This piece joins a robot hand's frame to its wrist collar and sets the hand's lean. 1,000 a year, dry indoor use.

Datum: wrist axis, z = 0 at the collar's end face.
- Collar: seat at z = 17, bore 23 mm. Three M2.5 screws from below at radius 14.5 mm, at 20°, 160° and 270°.
- The hand's frame is tilted 8° about x through the datum. Its mounting plane lies 23 mm along its own z. In that plane (x, y):
  - Chassis: M3 screws from below at (±10.5, 13.2) and (±3.5, 16.8); 2 mm dowels at (±5.6, 12.3).
  - Thumb drive: M3 screws from above at (4.5, 3.6) and (12.3, 3.6); 2 mm dowels at (4, −6.5) and (12.5, −4).
  - Cable passage, 9 mm, at (−4, 3).
- The chassis's foot ends at y = 20.5 and brings a bending moment of 12 N·m toward the back.
- A cover tongue in front leaves 38.4 mm of diameter.
- The collar is fitted after the chassis and closes the underside.

The outline is round and the top face with its holes is tilted, so I turn the blank in 7075 aluminium and then face and drill it on an angle plate at 8°. All the upper holes are then square to the hand's frame in one setting.

The body is 38 mm across, with a 22.94 mm spigot, 1.5 mm high, centring it in the collar. The slanted top leaves about 3.6 mm of metal at the front and 8.9 mm at the back. The chassis screws sit at the thick end, so their heads sink fully into 6 mm counterbores and the collar can close over them.

Under each head 2.5 mm remains. The moment pulls the most loaded screw with roughly 0.7 kN, which shears that floor at about 15 MPa.

The dowels are pressed 3 mm deep into blind holes with room for the reamer's end.

CAD program (OpenSCAD, mm):

```openscad
// Wrist platform.

$fn = 96;
eps = 0.01;

LEAN = 8;  // the hand leans toward its palm side
SWING = [21, -18];  // the thumb's swing axis in the hand's frame
PIN = 2;
DOWEL_DEPTH = 3;
// reamers under and over a pin's size; room under a reamer's end
PRESS = -0.02;
RUN = 0.03;
REAMER_ROOM = 0.6;
PLATFORM_D = 38;
PLATFORM_SEAT = 17;
PLATFORM_TOP = 23;
SPIGOT_D = 23;
SPIGOT_H = 1.5;
COLLAR_SCREWS = [for (a = [20, 160, 270]) 14.5 * [cos(a), sin(a)]];
FOOT_SCREWS = [[-10.5, 13.2], [-3.5, 16.8], [3.5, 16.8], [10.5, 13.2]];  // in the hand's frame
FOOT_DOWELS = [[-5.6, 12.3], [5.6, 12.3]];
WIRE_HOLE = [-4, 3];
WIRE_HOLE_D = 9;
SWING_SCREWS = [[-16.5, 21.6], [-8.7, 21.6]];
SWING_DOWELS = [[-17, 11.5], [-8.5, 14]];

FOOT_SCREW_SEAT = PLATFORM_TOP - 2.5;
SPIGOT_R = SPIGOT_D / 2 - RUN;
SPIGOT_END = PLATFORM_SEAT - SPIGOT_H;
PLATFORM_PROFILE = [
    [0, SPIGOT_END],
    [SPIGOT_R - 0.4, SPIGOT_END],
    [SPIGOT_R, SPIGOT_END + 0.4],
    [SPIGOT_R, PLATFORM_SEAT],
    [PLATFORM_D / 2, PLATFORM_SEAT],
    [PLATFORM_D / 2, 26.5],
    [0, 26.5]
];
PLATFORM_TAPS = [for (at = SWING_SCREWS) SWING + at];
PLATFORM_DOWELS = concat(FOOT_DOWELS, [for (at = SWING_DOWELS) SWING + at]);

// A hole down from the platform's top, in the hand's frame.
module bore(at, d, depth) {
    translate([at[0], at[1], PLATFORM_TOP - depth])
        cylinder(d = d, h = depth + eps);
}

module dowel_hole(at, d, depth) {
    bore(at, d, depth);
    bore(at, round((d - 0.1) * 10) / 10, depth + REAMER_ROOM);
}

module platform() {
    difference() {
        rotate_extrude($fn = 192) polygon(PLATFORM_PROFILE);

        rotate([LEAN, 0, 0]) {
            // the leaning top
            translate([-PLATFORM_D, -PLATFORM_D, PLATFORM_TOP])
                cube([2 * PLATFORM_D, 2 * PLATFORM_D, PLATFORM_D]);

            bore(WIRE_HOLE, WIRE_HOLE_D, 12);
            for (at = FOOT_SCREWS) {
                bore(at, 3.4, 12);
                // room for the head, from its seat down
                translate([at[0], at[1], FOOT_SCREW_SEAT - 10])
                    cylinder(d = 6, h = 10);
            }
            for (at = PLATFORM_TAPS)
                bore(at, 3, 12);
            for (at = PLATFORM_DOWELS)
                dowel_hole(at, PIN + PRESS, DOWEL_DEPTH);
        }

        for (at = COLLAR_SCREWS)
            translate([at[0], at[1], PLATFORM_SEAT - eps])
                cylinder(d = 2.5, h = 12 + eps);
    }
}

platform();
```
